Design the scoop of a toy excavator arm, 20,000 a year, which digs beads or grain from a table, carries up to 20 g and tips it out. It hangs from a lever's flat foot, 10 mm wide, whose sole lies 12.5 mm below the pin on which both turn; straight below the pin, the sole has a recess 0.8 mm deep (4.5 mm round, with a slot 8.1 by 1.5 mm along the pin), and a 2 mm screw comes through it and reaches 3 mm below the sole. The mouth faces back along the stick towards the boom, and a blocked lip must bear 0.21 N m about the pin, also on one corner.

The scoop is a thin shell, injection moulded in ABS with 1.5 mm walls. Roof, floor and cheeks all open from the back towards the mouth, so one core fills it and draws out along the roof. The floor flares by 30 degrees, which lets beads slide out.

A pad 3 mm high on the roof meets the foot. It is a hollow rim with crossed ribs, because a solid block on a thin wall would leave a sink mark. Its key fills the recess and stops the bucket from turning on the single screw. The screw hole ends blind, so nothing shows inside.

The walls are joined along all four corners, 1.5 mm thick, with a radius of 0.5 mm inside. Open corners would leak: slots that widen from about 1 mm at the back to over 2 mm near the mouth let rice and 2 mm beads fall through. They would also be a weak spot: with the lip about 50 mm from the pin, 0.21 N m puts 4 N on one corner, and I estimate 38 MPa at the end of a slot, against 42 at yield.

Joined, the walls pass that load on to the roof. The roof lies 34 mm above the lip, so it bears 0.21 x 34 / 50 = 0.143 N m. If a strip only as wide as the pad took it all, 12 by 1.5 mm, it would see 32 MPa. That is an estimate too, and a blocked corner has to be tested.

CAD program (CadQuery, mm):

```python
"""Bucket. The corner of roof and back lies on X, with the seat toward +Y and the mouth toward +Z."""

from math import radians, tan
import cadquery as cq

PILOT_HOLE = 1.6  # a tapping screw cuts its thread in it
LEAD_IN = 0.3
DRAFT = 0.6  # degrees
BRACKET_W = 10
KEY_D = 4.4
KEY_L = 8
KEY_W = 1.4
KEY_H = 0.8
BUCKET_T, BUCKET_R = 1.5, 2  # the radius is the outside's; the inside has what the wall leaves of it
BACK_W, BACK_H = 34, 20
BACK_LEAN = 10  # degrees, from square to the lever's sole
ROOF_DEEP, ROOF_FLARE, FLOOR_DEEP, FLOOR_FLARE = 16, BACK_LEAN + DRAFT, 19.5, 30
CHEEK_FLARE = 2
SEAT_W, SEAT_L, SEAT_H, SEAT_T, SEAT_R, SEAT_ROOT_R, SEAT_PILOT_DEEP = BRACKET_W, 12, 3, 1.2, 1.5, 0.4, 4.3  # the pad on the roof, which the lever is screwed to; hollow
BUCKET_HEEL = 7.5  # the corner of roof and back lies so far ahead of the bucket pin


def flared(deep, angle, inset=0):
    """How far a wall leans out at a depth; inset, square to the wall, leads from its outside to its inside."""
    lean = tan(radians(angle))
    return deep * lean - inset * (1 + lean**2) ** 0.5


def scoop_line(inset=0):
    """The outside of floor, back and roof, as (y, z); or their inside, run on past the mouth."""
    floor, roof = [[(BACK_H / 2 + flared(z, flare, inset), z) for z in (deep + inset, inset)] for deep, flare in ((FLOOR_DEEP, FLOOR_FLARE), (ROOF_DEEP, ROOF_FLARE))]
    return [(-y, z) for y, z in floor] + roof[::-1]


def cheek_line(inset=0):
    """The outside or inside of the cheeks, as (x, z), run on past back and mouth."""
    half = [(BACK_W / 2 + flared(z, CHEEK_FLARE, inset), z) for z in (-BACK_W, BACK_W)]
    return half + [(-x, z) for x, z in reversed(half)]


def scoop_block(inset=0):
    """What the outside of the walls encloses; or, inset by their thickness, the core that they are moulded round."""
    cheeks = cq.Workplane("XZ").polyline(cheek_line(inset)).close().extrude(BACK_W, both=True)
    block = cq.Workplane("YZ").polyline(scoop_line(inset)).close().extrude(BACK_W, both=True).intersect(cheeks)
    return block.edges().sort(lambda e: e.Center().z)[:-4].fillet(BUCKET_R - inset)  # all but the mouth's four edges


SCOOP = cq.Location((0, 0, 0), (1, 0, 0), BACK_LEAN) * cq.Location((0, -BACK_H / 2, 0))  # the frame of the outlines above, whose XY is the back
SEAT = cq.Plane(origin=(0, 0, BUCKET_HEEL), xDir=(1, 0, 0), normal=(0, 1, 0))  # on the roof, under the middle of the lever


def key_boss(height):
    """A round boss with a tongue along X, which locates and clocks the bucket."""
    tongue = cq.Workplane(SEAT).slot2D(KEY_L, KEY_W).extrude(height)
    return cq.Workplane(SEAT).circle(KEY_D / 2).extrude(height).union(tongue)


def bucket_seat():
    """A rim and two crossed ribs round the screw's boss, from the seat's plane up."""
    hollow = (
        cq.Workplane(SEAT)
        .rect(SEAT_L - 2 * SEAT_T, SEAT_W - 2 * SEAT_T)
        .extrude(SEAT_H)
        .edges("|Y")
        .fillet(SEAT_R / 3)
    )
    return (
        cq.Workplane(SEAT)
        .rect(SEAT_L, SEAT_W)
        .extrude(SEAT_H)
        .edges("|Y")
        .fillet(SEAT_R)
        .cut(hollow)
        .union(cq.Workplane(SEAT).rect(SEAT_L - SEAT_T, KEY_W).extrude(SEAT_H))
        .union(cq.Workplane(SEAT).rect(KEY_W, SEAT_W - SEAT_T).extrude(SEAT_H))
        .union(key_boss(SEAT_H + KEY_H))
    )


bucket = (
    cq.Workplane(obj=scoop_block().val().moved(SCOOP))  # the plane of the mouth bevels the lip
    .cut(scoop_block(BUCKET_T).val().moved(SCOOP))  # leaves the walls joined along all corners, so no grain falls through
    .union(bucket_seat())
)
beside_seat = cq.Vertex.makeVertex(SEAT_L, 0, BUCKET_HEEL)
roof = bucket.faces().sort(lambda f: f.distance(beside_seat))[0].val()
bucket = bucket.newObject(roof.innerWires()[0].Edges()).fillet(SEAT_ROOT_R)
bucket = (
    bucket.faces(">Y")
    .workplane(origin=(0, 0, BUCKET_HEEL))
    .cskHole(PILOT_HOLE, PILOT_HOLE + 2 * LEAD_IN, 90, depth=SEAT_PILOT_DEEP)
)

result = bucket
```
